This is the upper half of the worm gear case that turns a robot's right mop pad. The case slides up 8 mm on two pins. Datum: spindle axis, z from the floor, mm. u runs along the worm to its motor, 128° right of straight ahead; v is 90° clockwise of u from above.

- Lower half meets at z 33.5; 2.2 screws at (u, v) (26, −39.3), (27, −4), (−23.5, −2).
- Worm wheel 35.2 across, top z 36; bearing 8 × 16 × 5 at z 38 to 43.
- Worm axis v −21.7, z 33.5, 11.2 across; its 7 × 3 bearing, u −8.4 to −5.4, takes 23 N of thrust.
- Motor 24.4 across from u 17.5, on a plate 20 × 24 × 1.5.
- 4 mm guide pins: (24, 9), (−14, 21.5), with 9.2 springs (8 inside) round them. Pin sockets above start at z 52.4.
- Lifting cam, 6 N, pushes up at z 33.5, 24 behind and 14 left of the spindle.
- A light beam, 26.5 behind and 14 left, z 49.5, must break just before full lift.

Worm and wheel must keep their distance under thrust and in the wet, so the half shell is moulded in stiff glass-filled nylon. All seats open downward at the joint, and both halves close round the finished drive.

A drum with 1.8 mm walls clears the wheel by 1.2 mm. The spindle's bearing enters from below and stops against a 1.5 mm lip. A groove 3.1 wide holds the worm's bearing and takes its thrust both ways; another shuts on the motor's plate.

The guide sleeves end at z 44.2, so after 8 mm of lift they stay 0.2 below the pin sockets. They bear only in their top 2.8 mm, in 4.15 bores. One bore is 0.15 longer each way towards the other, so the pins cannot bind. The springs slip over the sleeves.

The cam lifts a lug 12 wide and 2.6 thick, about 7 mm out from the drum: 6 × 7 / 13.5 mm³ = 3 MPa. A flag on it ends at z 42 and breaks the beam in the last 0.5 mm.

The part in CadQuery (millimetres):

```python
"""Right mop cover."""

from math import acos, atan2, cos, degrees, hypot, radians, sin, tan
import cadquery as cq


def polar(r, angle, about=(0, 0)):
    return about[0] + r * cos(radians(angle)), about[1] + r * sin(radians(angle))


DRAFT, LAND = 0.6, 2.8
SLOPE = tan(radians(DRAFT))
THIN = 1.8
CORNER = 0.9
SMALL_CLEAR = 2.4
MOTOR_370 = dict(d=24.4, length=31, shaft=2, reach=7, knurl=5, pitch=17, thread=3, boss=(6.4, 1.7))
MOP = (-100, 69)
WORM_MODULE, WORM_D, WORM_TEETH, WORM_ANGLE, WORM_Z = 0.8, 9.6, 42, 128, 33.5
WORM_CENTRES = (WORM_D + WORM_MODULE * WORM_TEETH) / 2 + 0.1
WORM_ENDS = (-4, 6)
WORM_BEARING = (-8.4, -5.4)
MOTOR_PLATE, MOTOR_PLATE_T = (20, 24), 1.5
MOP_MOTOR_FACE, MOP_CASE_R, MOP_CASE_Z, MOP_BEARINGS = 17.5, 20.6, (19.5, 44.5), (21, 38)
MOP_SCREWS, MOP_GUIDES = ((26, -39.3), (27, -4), (-23.5, -2)), ((24, 9), (-14, 21.5))
GUIDE_D = 4
GUIDE_SLEEVE = (25.5, 44.2)
GUIDE_PLAY = 0.15
CAM = (-124, 55)
LIFT_FLAG_X = (-128, -124.6)
LIFT_FLAG_TOP = 42
WHEEL_HALF = 2.5


def level(z=WORM_Z):
    return cq.Workplane("XY", origin=(0, 0, z))


def belt(a, ra, b, rb):
    """The outline of a band round two circles, at the worm's level."""
    along = degrees(atan2(b[1] - a[1], b[0] - a[0]))
    half = degrees(acos((ra - rb) / hypot(b[0] - a[0], b[1] - a[1])))
    return (
        level()
        .moveTo(*polar(ra, along + half, a))
        .threePointArc(polar(ra, along + 180, a), polar(ra, along - half, a))
        .lineTo(*polar(rb, along - half, b))
        .threePointArc(polar(rb, along, b), polar(rb, along + half, b))
        .close()
    )


def block(start, stop, width, height):
    """A drafted block astride the worm's axis, narrowing upward."""
    return (
        cq.Workplane("XY", origin=((start + stop) / 2, -WORM_CENTRES, WORM_Z))
        .rect(stop - start, width)
        .extrude(height, taper=DRAFT)
    )


def recess(start, stop, width, height):
    """A drafted block with its given size at the top."""
    spread = height * SLOPE
    return block(start - spread, stop + spread, width + 2 * spread, height)


def trough(d, start, stop):
    """Half a drum along the worm, with drafted ends."""
    drum = (
        cq.Workplane("YZ", origin=(start - 1, -WORM_CENTRES, WORM_Z))
        .circle(d / 2)
        .extrude(stop - start + 2)
    )
    return drum.intersect(block(start, stop, 40, 20))


def mop_half():
    """The upper half of the clamshell, with the worm along x: drum, worm tunnel and motor cradle."""
    end, sleeve_end = MOP_CASE_Z[1], GUIDE_SLEEVE[1]
    drum, cradle = WORM_Z + WHEEL_HALF + 0.8 + THIN, MOTOR_370["d"] / 2
    plate, (wide, high) = MOP_MOTOR_FACE - MOTOR_PLATE_T, MOTOR_PLATE

    half = (
        level()
        .circle(MOP_CASE_R)
        .extrude(drum - WORM_Z, taper=DRAFT)
        .faces(">Z")
        .edges()
        .fillet(THIN)
    )
    root = drum - CORNER / 20  # a root's fillet runs out just inside the floor
    hub = (
        level(root - 1)
        .circle(14)
        .extrude(1)
        .faces(">Z")
        .workplane()
        .circle(19.6 / 2)
        .extrude(end - root, taper=DRAFT)
        .edges("%CIRCLE")
        .edges(cq.selectors.RadiusNthSelector(1))
        .fillet(CORNER)
    )
    half = (
        half.union(hub)
        .union(trough(10.2, WORM_BEARING[0] - 1.5, 0))
        .union(trough(15.6, WORM_BEARING[1] - 0.6, MOP_MOTOR_FACE))
        .union(trough(2 * cradle + 3.2, MOP_MOTOR_FACE - 1.8, MOP_MOTOR_FACE + 17))
        .union(block(plate - 1.9, MOP_MOTOR_FACE + 1.9, wide + 3.8, cradle + 1.5))
        .union(block(plate - 4.7, plate, 10, cradle + 1.5))
    )
    for p, q in zip(MOP_SCREWS, ((26, -30), (27, -13), (-15, -2))):
        half = half.union(belt(p, 3.6, q, 4.5).extrude(THIN))
    for p in MOP_GUIDES:
        half = half.union(belt(p, 4.9, (0, 0), 9).extrude(THIN))
    half = half.union(level().pushPoints(MOP_GUIDES).circle(7.6 / 2).extrude(sleeve_end - WORM_Z, taper=DRAFT))

    inside = (
        level()
        .circle(MOP_CASE_R - 1.8)
        .extrude(drum - THIN - WORM_Z, taper=DRAFT)
        .faces(">Z")
        .edges()
        .fillet(CORNER)
    )
    half = (
        half.cut(inside)
        .cut(trough(12.4, WORM_ENDS[0] - 0.4, MOP_MOTOR_FACE + 1))
        .cut(trough(2 * cradle, MOP_MOTOR_FACE - 0.12, MOP_MOTOR_FACE + 40))
    )
    # The groove of the worm's bearing, which takes its thrust both ways, and the slot of the motor's plate with room for its screws
    half = (
        half.cut(trough(5.2, WORM_BEARING[0] - 0.4, 0))
        .cut(trough(7, WORM_BEARING[0] - 0.05, WORM_BEARING[1] + 0.05))
        .cut(recess(plate - 0.03, MOP_MOTOR_FACE + 0.03, wide + 0.1, high / 2 + 0.05))
        .cut(recess(plate - 2.8, plate + 0.5, 6.2, high / 2 - 0.3))
    )
    # The guides bear at the far ends of their sleeves; the second is slotted along the line of the pins
    first, second = MOP_GUIDES
    toward, r = degrees(atan2(second[1] - first[1], second[0] - first[0])), (GUIDE_D + GUIDE_PLAY) / 2
    depth = sleeve_end - LAND - WORM_Z
    mouth = r + depth * SLOPE
    return (
        half.cut(level().center(*first).circle(r).extrude(sleeve_end - WORM_Z))
        .cut(level().center(*first).circle(mouth).extrude(depth, taper=DRAFT))
        .cut(level().center(*second).slot2D(2 * r + 0.3, 2 * r, toward).extrude(sleeve_end - WORM_Z))
        .cut(level().center(*second).slot2D(2 * mouth + 0.3, 2 * mouth, toward).extrude(depth, taper=DRAFT))
        .cut(level().pushPoints(MOP_SCREWS).circle(SMALL_CLEAR / 2).extrude(THIN))
    )


def seat(d, mouth, floor):
    """A round seat with a lead-in chamfer, drafted down to a straight land."""
    rest = floor - mouth - 0.3 - LAND
    wide = d / 2 + 2 * rest * SLOPE
    return (
        cq.Workplane("XZ")
        .polyline([
            (0, mouth),
            (wide + 0.3, mouth),
            (wide, mouth + 0.3),
            (d / 2, floor - LAND),
            (d / 2, floor),
            (0, floor),
        ])
        .close()
        .revolve(360, (0, 0), (0, 1))
    )


def make_left_mop_cover():
    cam = (CAM[0] - MOP[0], CAM[1] - MOP[1])
    # the lug that the cam lifts
    lug = belt((cam[0] + 1, cam[1]), 6, (-8, -4), 11).extrude(2.6).cut(level().circle(MOP_CASE_R - 1).extrude(2.6))
    # breaks the lift switch's beam in the last 0.5 mm of the lift
    flag = (
        level(WORM_Z + 2.6)
        .center(sum(LIFT_FLAG_X) / 2 - MOP[0], cam[1])
        .rect(LIFT_FLAG_X[1] - LIFT_FLAG_X[0], 1.6)
        .extrude(LIFT_FLAG_TOP - WORM_Z - 2.6, taper=DRAFT)
    )
    return (
        mop_half()
        .rotate((0, 0, 0), (0, 0, 1), WORM_ANGLE)
        .union(lug)
        .union(flag)
        .cut(seat(15.99, WORM_Z + WHEEL_HALF + 0.8, MOP_BEARINGS[1] + 5))  # for a 688 bearing
        .cut(level().circle(6).extrude(MOP_CASE_Z[1] - WORM_Z))
    )


def make_right_mop_cover():
    return make_left_mop_cover().mirror("XZ")


result = make_right_mop_cover()
```
